We need the splash seal between a plastic flange and a painted cabinet door. Take the door's outer face as z = 0 and the cut-out's centre as origin. The flange is 317 mm square, but along the bottom, between x −141 and +141, it ends at y −153; its underside lies at z 2.0 to 2.8 once fitted, depending on the sheet. Inside it a rim, 297.5 mm square with 10.5 mm corner radii, lands on the sheet. Four round collars of 3.7 mm radius, on a 302 mm square, surround the screw holes. The door's holes may be open, and a 0.4 mm skin shuts each of the flange's until a screw pierces it, so each collar must be sealed on its own. The unit is pushed in by hand and held by light plastic clips: keep the seal's push near 100 N in total. Room side IP54, −30 to +55 °C, 60,000 a year.

A low push over more than a metre of seal calls for soft foam, not solid rubber. I use two-part polyurethane foamed in a shut mould, as one closed ring.

The bead is 3.2 mm wide and 3.8 mm high when free. In a gap of 2.0 to 2.8 mm it is squeezed 47 to 26%, so it still presses at the loose end. At a quarter squeezed this foam gives about 25 kPa; over 1.2 m × 3.2 mm that is some 100 N. At the tight end it pushes harder, which is still to be tested. The free edge is domed, so it meets the paint along a narrow line first and yields easily.

The ring follows the rim with 0.2 mm of play. At the corners it widens into a loop round each collar, passing between collar and rim too, so that an open hole in the door can leak neither into the cabinet nor past the seal while the flange's skin over it is whole. Once pierced, the hole must keep its screw.

The part in FreeCAD (millimetres):

```python
"""Seal. A domed bead of soft foam (25 kPa at a quarter squeezed), drawn free, that also rings each screw hole."""

import math

import FreeCAD as App
import Part
from FreeCAD import Vector

HOLE_PITCH = 302
FLANGE_Z = 2
LAND = 297.5
LAND_R = 10.5
COLLAR_R = 3.7
SEAL_W = 3.2
SEAL_T = 3.8

BOTTOM = FLANGE_Z - SEAL_T
Z_AXIS = Vector(0, 0, 1)


def sheet_land(grow):
    """The rim and the screw collars, which limit the seal's squeeze."""
    side = LAND + 2 * grow
    rim = Part.makeBox(side, side, SEAL_T, Vector(-side / 2, -side / 2, BOTTOM))
    rim = rim.makeFillet(LAND_R + grow, [e for e in rim.Edges if e.BoundBox.ZLength > SEAL_T / 2])
    collars = [
        Part.makeCylinder(COLLAR_R + grow, SEAL_T, Vector(x, y, BOTTOM))
        for x in (-HOLE_PITCH / 2, HOLE_PITCH / 2)
        for y in (-HOLE_PITCH / 2, HOLE_PITCH / 2)
    ]
    return rim.multiFuse(collars)


def seal_outline(grow, blend):
    """The outer edge: rim and collars grown, with the notches between them rounded."""
    rim_r = LAND_R + grow
    collar_r = COLLAR_R + grow
    c = LAND / 2 - LAND_R
    h = HOLE_PITCH / 2
    rim = Vector(c, c, BOTTOM)
    collar = Vector(h, h, BOTTOM)
    diagonal = Vector(1, 1, 0).normalize()
    across = Vector(1, -1, 0).normalize()

    # centre of the blend, which touches both the rim's corner and the collar
    d = (collar - rim).Length
    along = (d**2 + (rim_r + blend) ** 2 - (collar_r + blend) ** 2) / (2 * d)
    notch = rim + diagonal * along + across * math.sqrt((rim_r + blend) ** 2 - along**2)

    start = rim + Vector(rim_r, 0, 0)
    on_rim = rim + (notch - rim).normalize() * rim_r
    on_collar = collar + (notch - collar).normalize() * collar_r
    rim_mid = rim + ((start - rim) + (on_rim - rim)).normalize() * rim_r
    notch_mid = notch + ((on_rim - notch) + (on_collar - notch)).normalize() * blend

    # one corner, symmetric about its diagonal, then the straight side to the next
    half = [start, rim_mid, on_rim, notch_mid, on_collar]
    points = half + [collar + diagonal * collar_r] + [Vector(p.y, p.x, p.z) for p in reversed(half)]
    corner = [Part.Arc(*points[i:i + 3]).toShape() for i in range(0, 10, 2)]
    corner.append(Part.LineSegment(points[-1], Vector(-start.y, start.x, BOTTOM)).toShape())

    return Part.Wire([e.rotated(Vector(0, 0, 0), Z_AXIS, angle) for angle in (0, 90, 180, 270) for e in corner])


seal = Part.Face(seal_outline(0.2 + SEAL_W, 3)).extrude(Vector(0, 0, SEAL_T))
seal = seal.cut(sheet_land(0.2)).removeSplitter()
seal = seal.Solids[0]
seal = seal.makeFillet(SEAL_W / 2 - 0.1, [e for e in seal.Edges if e.CenterOfMass.z < BOTTOM + 0.01])

result = seal
Part.show(result)
```
